Design the cover for the back of a finger's middle link. It must hold two soft parts in place and be removable with a screwdriver.

Datum: the link's lower pivot; z runs toward the fingertip, and the back lies at negative x. From z = 2 to 12.5 a soft band, 1.5 mm thick, lies on the core with its outside at x = −12. It has 4.4 mm holes at y = ±6, z = 7.5. Above the band, up to z = 14, the core itself stands out to x = −12. Higher up, the core's hard spine, 16 wide, slopes from x = −11.4 at z = 15.5 to x = −10.8 at z = 24. On both sides of it lie the edges of a rubber sleeve, 1.5 thick, level with the spine and 0.1 clear of the core below; these need a firm squeeze. The core holds M2 nuts under y = ±6, z = 7.5 and 20.5. Hard bars limit the length at z = −5 and z = 25. It sees only handling loads, indoors. Quantity: 40 a year.

The cover has to clamp hard on the core while it treats two soft parts differently.

Over the spine it seats directly. Beside the spine, a land on each side stands 0.3 mm lower. It takes up the 0.1 mm gap and squeezes the sleeve edge by 0.2 mm. Over the band the underside steps out to x = −12. Two spacers, 4.2 mm across and 1.5 mm long, reach through the band's holes to the core. Without them the lower screws would clamp on rubber and work loose.

Four countersunk M2 screws hold it. The plate is 22 × 20 mm and 2.6 mm thick over the band, with a slightly crowned back and rounded edges for the hand.

It is printed in resin, with the supports on the hidden side, so the visible face stays clean.

The part in CadQuery (millimetres):

```python
"""Middle plate."""

import cadquery as cq

SQUEEZE = 0.3
SLIP = 0.1
MIDDLE = dict(length=36, back=11.5, knuckle=10, root=14,
              plate=dict(z=(2, 24), half=10, top=14.6, holes=(7.5, 20.5), grips=(15.5, 24)))
PLATE_HOLE_Y = 6
PLATE_CORNER_R = 2.5
PLATE_EDGE_R = 0.8
PLATE_CROWN_R = 90
SPINE_HALF = 8
SPACER_D = 4.2
MIDDLE_PIVOT_R = 12
BAND_T = 1.5
SCREW_HOLE_D = 2.2
SUNK_HEAD_D = 4.5
FAR = 150


def both(size):
    return -size, size


def back_x(link, z):
    """The rubber's back leans in toward the knuckle."""
    return -link["back"] + (link["back"] - link["knuckle"]) * (z - link["root"]) / (link["length"] - link["root"])


def plate_screws(link):
    """Where the back plate screws' heads lie, just under the plate's crown, with z out of the back."""
    sunk = (PLATE_HOLE_Y + SUNK_HEAD_D / 2) ** 2 / (2 * PLATE_CROWN_R) + 0.05
    return cq.Workplane(cq.Plane(origin=(sunk - link["plate"]["top"], 0, 0), xDir=(0, -1, 0), normal=(-1, 0, 0)))


def back_plate(link, underside):
    """It is screwed hard onto the core's spine; a land on each side squeezes the pad's edge. underside: its side view (x, z)."""
    plate = link["plate"]
    bottom, top = plate["z"]
    grip_start, grip_end = plate["grips"]

    section = (
        cq.Workplane("XZ")
        .polyline([(0, underside[0][1]), (0, underside[-1][1]), *underside[::-1]])
        .close()
        .extrude(FAR, both=True)
    )
    lands = (
        cq.Workplane("XY", origin=(0, 0, grip_start))
        .pushPoints([(0, y) for y in both(SPINE_HALF + 2 * SLIP + FAR / 2)])
        .box(FAR, FAR, grip_end - grip_start, centered=(True, True, False))
    )
    below = section.cut(lands).union(section.translate((SQUEEZE, 0, 0)))

    crown = (
        cq.Workplane("XY", origin=(PLATE_CROWN_R - plate["top"], 0, 0))
        .circle(PLATE_CROWN_R)
        .extrude(FAR / 2, both=True)
    )
    screws = [(y, z) for z in plate["holes"] for y in both(PLATE_HOLE_Y)]
    return (
        cq.Workplane("YZ", origin=(-plate["top"] - 1, 0, 0))
        .center(0, (bottom + top) / 2)
        .rect(2 * plate["half"], top - bottom)
        .extrude(7)
        .edges("|X")
        .fillet(PLATE_CORNER_R)
        .intersect(crown)
        .faces("<X")
        .edges()
        .fillet(PLATE_EDGE_R)
        .cut(below)
        .copyWorkplane(plate_screws(link))
        .pushPoints(screws)
        .cskHole(SCREW_HOLE_D, SUNK_HEAD_D, 90, depth=6)
        .pushPoints(screws)
        .circle(SUNK_HEAD_D / 2)
        .cutBlind(2)
    )


step, (start, end) = MIDDLE["root"] + 0.5, MIDDLE["plate"]["z"]
plate = back_plate(
    MIDDLE,
    [(-MIDDLE_PIVOT_R, start), (-MIDDLE_PIVOT_R, step), *[(back_x(MIDDLE, z), z) for z in (step + 1, end)]],
)

# they reach through the band, so that the screws clamp on the core
spacers = (
    cq.Workplane("YZ", origin=(-MIDDLE_PIVOT_R, 0, 0))
    .pushPoints([(y, MIDDLE["plate"]["holes"][0]) for y in both(PLATE_HOLE_Y)])
    .circle(SPACER_D / 2)
    .circle(SCREW_HOLE_D / 2)
    .extrude(BAND_T)
)

result = plate.union(spacers)
```
